Front half of a toy robot's body, 100,000 a year. Datum: floor under the axle's middle; y back, z up, mm.

- Rear half: joins at y 0, groove 1.5 deep, 0.93 inside the skin. Its 2.2 tapping screws end at (±20.5, −12.4, 54.4) and (±22, −20.4, 9.5), clamping at y −5 and −14.
- Gear cases, axis z 26.5: 39.5 across, collars 40.6 inside x ±39.5. Wheels turn beyond ±42.6.
- Flush chest cover, 1.6 thick, above z 14, up to 60 wide; screws at x, z (±12, 60), (±15.5, 22.5); 4.9 posts pass at (±16.5, 38.2); centre strip, 14 wide, stays open.
- Button flange, 23 across, z 43.2, with a lobe 12 wide up to z 57.5: stop at y −23.2 against 50 N.
- Neck, 20 wide, from y −3 back, through top at z 69.5; its flange, 27 wide, from y −6 back, lies under the top wall, up to z 67.3, and holds the head.
- Arm bars, 5 high, from y −9.5 back, through (±34.1, 57.8), rising 14° outwards.
- Pitching forward scrapes nothing visible; survives 0.85 m drops at 272 g.

All the screws and the button work along y, so I part the shell at y 0 and pull it forwards. Injection-moulded ABS takes the drops; the wall is 2 mm with 1 degree of draft.

The chest cover needs a recess 1.7 mm deep. A 2 mm wall would leave 0.3 mm under it, so the wall deepens there to 3.3 mm and keeps 1.6 mm.

A tongue 1.4 mm high enters the rear half's groove. At each end a 2 mm wall with a 39.7 mm mouth closes round the gear case, and the 40.6 mm collar can't pass it. The neck and arm openings are half notches, closed by the rear half.

The button lands on the floor of a cup, 1.4 mm thick, on both sides of the open strip. Bosses of 4.6 mm take the screws in 1.78 mm pilots.

Under the floor a keel, 3 mm wide, runs forward to about y −17.5 at about 1 mm above the ground, then ramps up into the floor. It touches after about 4 degrees of pitch, ahead of the skirt. Fifteen blind grooves run under the front of the skirt.

CAD program (CadQuery, mm):

```python
"""Front body shell."""

import math
import cadquery as cq

WALL = 2  # head and body shells
THIN = 1.6  # covers, cases and inner walls
RIB = 1.2
DRAFT, LEAN = 1, 0.75  # degrees, on shells, and on ribs, bosses and bores
SLOPE = math.tan(math.radians(DRAFT))
LIP_H, LIP_W = 1.4, 0.95  # tongue on the front shells
PLAY = 0.12  # a side, where one moulding lies in another
MESH = 2.4  # how far a sculpted skin reaches past the parting
PILOT = 1.78
CLEAR = 2.4
BOSS = 4.6
AXLE_Z = 26.5
BOTTOM_Z, SHOULDER_Z = 2.8, 69.5
TORSO_Z = (3, 25, 48, 70)  # heights of the rows below
TORSO_HALF = (40.5, 35.3, 31.2, 28.8)
TORSO_FRONT = (35, 35, 31, 23)
FULL_FRONT = (3, 2.8, 2.4, 2.1)  # 2 is an ellipse, more is squarer
SKIRT_EDGE, SHOULDER_EDGE = 10, 12  # reach of the roundings
DRUM_R, DRUM_X, DRUM_CROWN = 22.9, 36, 36  # a barrel: its radius, where that lies, and the radius of its crown
DRUM_END, DRUM_EDGE = 41.7, 2.6
DRUM_BLEND = (5, 12)  # into the torso, below and above
GROOVES, GROOVE_PITCH, GROOVE_W, GROOVE_TOP, GROOVE_DROP, GROOVE_END = 15, 3.25, 2, 8.4, 2.6, -21
SKIRT_SCREW = (22, 9.5, -14)  # x, z, and y where boss and well meet
SKID_Z, SKID_W, SKID_FRONT, SKID_RAMP = 0.8, 3, 22, 4.5  # keel that the robot nods onto at a hard stop
PANEL_EDGE = [(0, 14), (10.5, 14.7), (17.3, 16.3), (21.8, 19.1), (24.1, 23.8), (24.9, 28.4), (25.4, 35), (26.5, 41.2), (29.2, 49.3), (33, 56)]
PANEL_Y = -12  # where it ends on the shoulders
SEAT, SEAT_WALL, GAP = 1.7, 3.3, 0.12  # recess for the panel, the shell's depth under it, and the joint round it
PANEL_SCREWS = [(12, 60, -15.5), (15.5, 22.5, -24.5)]  # x, z, and y of the boss's end
BUTTON_Z = 43.2
COLLAR_Y = -25.5
BUTTON_TRAVEL = 1.1
STOP_Y, STOP_D, STOP_WALL = COLLAR_Y + RIB + BUTTON_TRAVEL, 24.4, 1.4  # cup in the front shell that the button's flange lands in
MIC_Z = 21.3
ARM_AT = (34.1, -18, 57.8)
ARM_ROLL = 14
SHOULDER_X = -3.65
TENON_H, TENON_FRONT, TENON_BACK, TENON_IN = 5, 8.5, 19.5, -10  # the arm's bar, which passes through this shell's wall
TANG_X = -14
TANG_L = 6.5
HEAD_Y = 5
NECK = (20, 8)
NECK_PLAY = 0.04
LUG_T = HEAD_Y - ARM_AT[1] - TENON_BACK
SHOULDER_SCREW = (ARM_AT[0] + TANG_X * math.cos(math.radians(ARM_ROLL)), ARM_AT[2] + TANG_X * math.sin(math.radians(ARM_ROLL)), HEAD_Y)
BODY_BOSSES = [(*SHOULDER_SCREW[:2], HEAD_Y - LUG_T - TANG_L), SKIRT_SCREW]
CASE_OUT = 19.75
MAIN_Y = -19  # front of the main board, whose origin lies behind the button
MAIN_SCREWS = [(-16.5, -5), (16.5, -5)]
ARM_PLACES = [
    cq.Location(cq.Vector(s * ARM_AT[0], *ARM_AT[1:]), cq.Vector(0, 1, 0), -ARM_ROLL if s > 0 else 180 + ARM_ROLL)
    for s in (1, -1)
]


def blend(a, b, reach):
    """Two forms joined by a fillet."""
    return min(a, b) - reach * max(1 - abs(a - b) / reach, 0) ** 3 / 6


def trim(a, b, reach):
    """What two forms share, with a rounded edge."""
    return -blend(-a, -b, reach)


def row(sizes, z):
    """A size of the torso at any height, on the smooth curve through its rows."""
    return sum(size * math.prod((z - b) / (a - b) for b in TORSO_Z if b != a) for a, size in zip(TORSO_Z, sizes))


def body_form(x, y, z):
    """A bell with a flat top and bottom, which blends into a drum towards each wheel."""
    level = min(max(z, -5), 78)
    half, deep, full = row(TORSO_HALF, level), row(TORSO_FRONT, level), row(FULL_FRONT, level)
    size = ((x / half) ** full + (abs(y) / deep) ** full) ** (1 / full) + 1e-9
    torso = (size - 1) * (math.hypot(x, y) / size if size > 0.5 else half) + SLOPE * abs(y) * max(1 - abs(y) / deep, 0)
    lean = abs(y) * SLOPE
    torso = trim(trim(torso, BOTTOM_Z - z + lean, SKIRT_EDGE), z - SHOULDER_Z + lean, SHOULDER_EDGE)
    drum = math.hypot(y, z - AXLE_Z) - DRUM_R + (x - DRUM_X) ** 2 / (2 * DRUM_CROWN) + lean / 2
    return blend(torso, drum, DRUM_BLEND[0] + (DRUM_BLEND[1] - DRUM_BLEND[0]) * ramp((z - BOTTOM_Z) / 35))


def ramp(t):
    t = min(max(t, 0), 1)
    return t * t * (3 - 2 * t)


def meet(start, way):
    """Where a line from inside the body comes out of it."""
    step, near, far = 1 / math.hypot(*way), 0, 64
    for _ in range(19):
        middle = (near + far) / 2
        point = [s + w * step * middle for s, w in zip(start, way)]
        near, far = (middle, far) if body_form(*point) < 0 else (near, middle)
    return cq.Vector(*point)


def stations(curve, count, fine):
    """Values from 0 to 1 that divide a curve into equal lengths."""
    points = [curve(k / fine) for k in range(fine + 1)]
    run = [0]
    for a, b in zip(points, points[1:]):
        run.append(run[-1] + (b - a).Length)
    spots = [0]
    for k in range(1, count):
        s = run[-1] * k / count
        i = sum(r <= s for r in run) - 1
        spots.append((i + (s - run[i]) / (run[i + 1] - run[i])) / fine)
    return [*spots, 1]


def meridian(start, first, last, count):
    """Evenly spaced points on the body from first to last, as seen from start."""
    a, b = (first - start).normalized().toTuple(), (last - start).normalized().toTuple()
    curve = lambda t: meet(start.toTuple(), [p + (q - p) * t for p, q in zip(a, b)])
    return [curve(t) for t in stations(curve, count, 2 * count)]


def mirrored(point):
    return cq.Vector(-point.x, point.y, point.z)


def body_net():
    """Open sections of the front of the body, from drum to drum; each begins and ends just past the parting."""
    start, out = cq.Vector(0, 0, AXLE_Z), DRUM_END + WALL
    way = lambda t: (0, -math.sin(math.pi * t), math.cos(math.pi * t))
    profile = lambda t: meet(start.toTuple(), way(t))
    lines = []
    for t in stations(profile, 52, 200):
        end = meet((out, 0, AXLE_Z), way(t))
        line = meridian(start, profile(t), end, 26)
        lines.append([*map(mirrored, line[:0:-1]), *line])
    past = lambda line, up: [p + cq.Vector(0, 1, up * SLOPE) * MESH for p in line]
    return list(zip(past(lines[0], 1), *lines, past(lines[-1], -1)))


BODY_NET = body_net()


def inner_net(wall):
    """The same sections a wall further in; wall is a size, or gives one for each place."""
    net, rings = BODY_NET, []
    count, centre = len(net[0]), cq.Vector(0, 0, AXLE_Z)
    for j, ring in enumerate(net):
        rings.append([])
        for k, p in enumerate(ring):
            along = ring[min(k + 1, count - 1)] - ring[max(k - 1, 0)]
            normal = along.cross(net[min(j + 1, len(net) - 1)][k] - net[max(j - 1, 0)][k]).normalized()
            if j == k == 0:
                inward = -math.copysign(1, normal.dot(p - centre))
            rings[-1].append(p + normal * (inward * (wall(p) if callable(wall) else wall)))
    for j in (0, -1):
        level = sum(p.x for p in rings[j]) / count
        rings[j] = [cq.Vector(level, p.y, p.z) for p in rings[j]]
    return rings


def spline(points):
    return cq.Edge.makeSpline(list(points), parameters=[float(k) for k in range(len(points))])


def skin(wall=0):
    """The solid inside the skin of the shell, or the room a wall further in. It reaches just past the parting."""
    flat = lambda p: cq.Vector(p.x, MESH, p.z)
    rings = [[flat(ring[0]), *ring[1:-1], flat(ring[-1])] for ring in inner_net(wall)]
    return cq.Solid.makeLoft([cq.Wire.assembleEdges([spline(ring), cq.Edge.makeLine(ring[-1], ring[0])]) for ring in rings])


def tongue():
    """A lip along the outline in which two shells meet; it stops short of the drums' ends."""
    inset = WALL - LIP_W
    rings = inner_net(inset)
    top, bottom = ([cq.Vector(ring[k].x, -0.5, ring[k].z) for ring in rings] for k in (1, -2))
    outline = cq.Wire.assembleEdges(
        [spline(top), cq.Edge.makeLine(top[-1], bottom[-1]), spline(bottom[::-1]), cq.Edge.makeLine(bottom[0], top[0])]
    )
    whole = cq.Solid.extrudeLinear(cq.Face.makeFromWires(outline), cq.Vector(0, LIP_H + 0.5, 0))
    return whole.intersect(block(-DRUM_END + 2 * WALL + inset, DRUM_END - 2 * WALL - inset, -5, 5, -10, 150))


def front_wall(p):
    """The front body shell deepens under the chest panel and the grooves."""
    wide = PANEL_EDGE[6][0] + max(p.z - PANEL_EDGE[6][1], 0) * 0.35
    return WALL + (SEAT_WALL - WALL) * ramp((PANEL_Y + 6 - (SHOULDER_Z - p.z) * 0.1 - p.y) / 6) * ramp((wide + 6 - abs(p.x)) / 5)


def both(places):
    return [(s * x, *rest) for x, *rest in places for s in (1, -1)]


def block(x0, x1, y0, y1, z0, z1):
    return cq.Solid.makeBox(x1 - x0, y1 - y0, z1 - z0, cq.Vector(x0, y0, z0))


def peg(start, end, d, draft=LEAN):
    """A round boss or hole, d across at start, that widens towards end."""
    way = cq.Vector(*end) - cq.Vector(*start)
    grow = way.Length * math.tan(math.radians(draft))
    return cq.Solid.makeCone(d / 2, d / 2 + grow, way.Length, cq.Vector(*start), way)


def peg_y(x, z, y0, y1, d):
    return peg((x, y0, z), (x, y1, z), d)


def pilot(start, end):
    """A cored hole for a tapping screw, with a lead-in."""
    way = (cq.Vector(*end) - cq.Vector(*start)).normalized()
    lead = cq.Solid.makeCone(CLEAR / 2 + 0.1, PILOT / 2 - 0.1, 0.55, cq.Vector(*start) - way * 0.1, way)
    return peg(start, end, PILOT, -LEAN).fuse(lead)


def pad(x, z, wide, high, y0, y1, r=0.0):
    """A rib, pad or pocket of that size at y0, which widens towards y1."""
    wires = []
    for y, grow in ((y0, 0), (y1, abs(y1 - y0) * math.tan(math.radians(LEAN)))):
        wire = cq.Workplane("XZ", origin=(x, y, z)).rect(wide + 2 * grow, high + 2 * grow).val()
        wires.append(wire.fillet2D(r + grow, wire.Vertices()) if r else wire)
    return cq.Solid.makeLoft(wires, True)


def screw_holes(screws):
    return [cq.Solid.makeCylinder(CLEAR / 2, 4, cq.Vector(x, y - 2, z), cq.Vector(0, 1, 0)) for x, z, y in both(screws)]


def drum_ends():
    """What lies past the drums' rounded ends, with the mouths that grip the gear cases."""
    mouth, flat, out = CASE_OUT + PLAY, DRUM_R - DRUM_EDGE + 0.3, DRUM_END + 2 * WALL
    rounding = lambda a: (DRUM_END - DRUM_EDGE * (1 - math.cos(a)), flat + DRUM_EDGE * math.sin(a))
    corner = rounding(1.3)
    cutter = (
        cq.Workplane("XY", origin=(0, 0, AXLE_Z))
        .moveTo(*corner)
        .lineTo(corner[0] - 0.3, DRUM_R + 4)
        .lineTo(out, DRUM_R + 4)
        .lineTo(out, 0)
        .lineTo(DRUM_END - 2 * WALL, 0)
        .lineTo(DRUM_END - 2 * WALL, mouth)
        .lineTo(DRUM_END, mouth)
        .lineTo(DRUM_END, flat)
        .threePointArc(rounding(0.65), corner)
        .close()
        .revolve(360, (0, 0, 0), (1, 0, 0))
    )
    return [cutter.val(), cutter.mirror("YZ").val()]


def body_room(wall):
    return skin(wall).intersect(pad(0, AXLE_Z, 2 * (DRUM_END - WALL) - 1.05, 120, -55, 3))


def body_notches():
    """Halves of the square holes for the neck and the arms' tenons."""
    neck_hole = pad(0, SHOULDER_Z - 1, NECK[0] + 0.1, 5, HEAD_Y - (NECK[1] + NECK_PLAY), 3)
    inside, outside, parting = TENON_IN + 0.5, SHOULDER_X + 1, -ARM_AT[1]
    arm_hole = pad((inside + outside) / 2, 0, outside - inside, TENON_H + 2 * PLAY, TENON_FRONT - PLAY, parting + 3)
    return [neck_hole, *(arm_hole.moved(place) for place in ARM_PLACES)]


def skid():
    """The shell's part of the keel under the floor; it meets the ground long before the skirt can."""
    reach, top = SKID_FRONT, BOTTOM_Z + WALL / 2
    heel = (SKID_RAMP - reach, SKID_Z + (reach - SKID_RAMP) * SLOPE)
    return (
        cq.Workplane("YZ", origin=(-SKID_W, 0, 0))
        .polyline([(0, SKID_Z), heel, (-reach, top), (0, top)])
        .close()
        .extrude(2 * SKID_W)
        .edges(cq.selectors.NearestToPointSelector((0, *heel)))
        .fillet(5)
        .intersect(cq.Workplane(obj=pad(0, top / 2, SKID_W, top + 2, -(reach + 1), 1)))
    )


def panel_region(grow=0.0):
    """The shield that the chest panel fills, grown by the joint round it."""
    half = [(x * (1 + grow / PANEL_EDGE[6][0]), z - grow * (z < PANEL_EDGE[4][1])) for x, z in PANEL_EDGE]
    edge = [(-x, z) for x, z in half[:0:-1]] + half
    return (
        cq.Workplane("XZ", origin=(0, PANEL_Y + grow, 0))
        .spline(edge)
        .lineTo(edge[-1][0], SHOULDER_Z + 5)
        .lineTo(edge[0][0], SHOULDER_Z + 5)
        .close()
        .extrude(30)
        .val()
    )


def skirt_grooves():
    places = [(k - (GROOVES - 1) / 2) * GROOVE_PITCH for k in range(GROOVES)]
    return [pad(x, GROOVE_TOP - GROOVE_DROP * (x / places[0]) ** 2 - 5, GROOVE_W - 0.35, 10, GROOVE_END, -38, GROOVE_W / 2 - 0.25) for x in places]


def chest_window():
    """Openings behind the panel: a slot for lens, switch and microphone, and holes for the board's bosses."""
    low, high, back = MIC_Z - 6, SHOULDER_Z + 6, PANEL_Y - 3
    return [pad(0, (low + high) / 2, 14.5, high - low, back, -40, 5), *(peg_y(x, BUTTON_Z + z, MAIN_Y, -40, BOSS + 0.6) for x, z in MAIN_SCREWS)]


def button_cup(wall=0.0):
    """The room for the button's collar and flange, or with wall what encloses it."""
    return peg_y(0, BUTTON_Z, STOP_Y + wall, -40, STOP_D + 2 * wall)


def make_front_body():
    group = cq.Compound.makeCompound
    bosses = [peg_y(x, z, y, -40, BOSS) for x, z, y in both(BODY_BOSSES)]
    bosses += [pad(x, z - 3.5, 2.4, 4, y - 1, -40) for x, z, y in both([SKIRT_SCREW])]  # ribs down to the floor
    bosses += [pad(TANG_X / 2 - 3, 0, 7, RIB, TENON_FRONT - 1, -10).moved(place) for place in ARM_PLACES]  # ribs out to the wall
    cups = [button_cup(STOP_WALL), *(peg_y(x, z, y + THIN, -40, BOSS + 0.3 + 2 * RIB) for x, z, y in both(PANEL_SCREWS))]
    recesses = group([panel_region(GAP), *skirt_grooves()]).cut(skin(SEAT))
    return (
        cq.Workplane(obj=skin())
        .cut(block(-90, 90, 0, 90, -20, 160))
        .union(cq.Workplane(obj=tongue()))
        .union(skid())
        .cut(cq.Workplane(obj=body_room(front_wall).cut(*bosses, *cups)))
        .cut(group(recesses.Solids()))
        .cut(group([*drum_ends(), *body_notches(), *chest_window()]))
        .cut(button_cup())
        .cut(group([peg_y(x, z, y, -40, BOSS + 0.3) for x, z, y in both(PANEL_SCREWS)]))
        .cut(group(screw_holes(PANEL_SCREWS)))
        .cut(group([pilot((x, y, z), (x, y - 11, z)) for x, z, y in both(BODY_BOSSES)]))
    )


result = make_front_body()
```
